This part closes the foot of a router's vertical axis. The datum is the lead screw's axis, at the level of the back plate's lower edge.

The back plate is 100 mm wide and 12 mm thick, its rear face 31 mm behind the axis. It has M4 threads in its lower edge, 31.5 mm either side and 25 mm behind. Two 12 mm guide rods stand 41 mm either side of the axis and must be held firmly. The screw turns in a pair of bearings, 19 mm outside and 6 mm wide each. A separate housing clamps them from above with M4 screws at 15 mm either side. A lock nut, 13 mm across flats, sits under the bearings. A stalled motor puts 1,200 N along the screw. The bed is 108 mm below datum, and work 80 mm high must pass. 200 a year.

The bores for the rods and bearings must agree in position, so the plate is milled from 6061-T6 with all of them cut from above in one clamping.

It is 100 x 43 mm and 10 mm thick, which leaves 98 mm above the bed. The lower bearing sits 4.5 mm deep in a 19 mm seat. The hole below it is 16.5 mm wide, so the lock nut, 15 mm over its corners, turns freely. The ledge between them carries the stall load: 1,200 N / 70 mm² = 17 MPa. At the line of the back plate's screws, 25 mm from the axis, bending gives 1,200 x 25 / 1,430 = 21 MPa.

The rods pass right through 12 mm bores, and an M4 set screw from the front locks each one. The two screws into the back plate come from below, with heads sunk 4.5 mm so that they cannot catch the work.

CAD program (CadQuery, mm):

```python
"""Z bottom plate. z = 0 is its underside, 10 mm below the brief's datum; y runs to the rear."""

import cadquery as cq

CLEARANCE = {3: 3.4, 4: 4.5, 5: 5.5}
COUNTERBORE = {4: 8, 5: 10}
CAP_SINK = 4.5  # counterbore of an M4 cap screw
LEAD_IN = 0.5
PLATE_CORNER = 2
BLOCK_H = 28
BLOCK_SPACING = 63
Z_WIDTH, BACK_T, END_T = 100, 12, 10
BACK_Y = -BLOCK_H  # rear face of the back plate
SCREW_Y = -59
END_REAR, END_FRONT = BACK_Y - SCREW_Y, -12  # top and bottom plate, from the screw's axis
BOTTOM_HOLES = [(s * BLOCK_SPACING / 2, END_REAR - BACK_T / 2) for s in (-1, 1)]
ROD_D, ROD_X = 12, 41
ROD_HOLES = [(s * ROD_X, 0) for s in (-1, 1)]
THRUST_D = 19
THRUST_SINK = 4.5  # of the lower bearing in the bottom plate
HOUSING_MOUTH = 16.5
HOUSING_HOLES = [(s * 15, 0) for s in (-1, 1)]

plate = (
    cq.Workplane("XY")
    .box(Z_WIDTH, END_REAR - END_FRONT, END_T, centered=(True, False, False))
    .translate((0, END_FRONT, 0))
    .edges("|Z")
    .fillet(PLATE_CORNER)
)

# rod seats, with a lead-in at both mouths
plate = (
    plate.faces(">Z")
    .workplane(origin=(0, 0, 0))
    .pushPoints(ROD_HOLES)
    .hole(ROD_D)
    .faces("<Z or >Z")
    .edges("%CIRCLE")
    .filter(lambda e: e.radius() > PLATE_CORNER)
    .chamfer(LEAD_IN)
)

# room for the lock nut, then the bearing's seat with a flat floor and a lead-in
plate = (
    plate.faces(">Z")
    .workplane(origin=(0, 0, 0))
    .hole(HOUSING_MOUTH)
    .faces(">Z")
    .workplane(origin=(0, 0, 0))
    .cskHole(THRUST_D, THRUST_D + 2 * LEAD_IN, 90, depth=THRUST_SINK)
)

plate = plate.faces(">Z").workplane(origin=(0, 0, 0)).pushPoints(HOUSING_HOLES).hole(4)

# cap screws from below, where the workplane's y runs to the front
plate = (
    plate.faces("<Z")
    .workplane(origin=(0, 0, 0))
    .pushPoints([(x, -y) for x, y in BOTTOM_HOLES])
    .cboreHole(CLEARANCE[4], COUNTERBORE[4], CAP_SINK)
)

# set screws
plate = (
    plate.faces("<Y")
    .workplane(origin=(0, END_FRONT, END_T / 2))
    .pushPoints(ROD_HOLES)
    .hole(4, depth=-END_FRONT)
)

result = plate
```
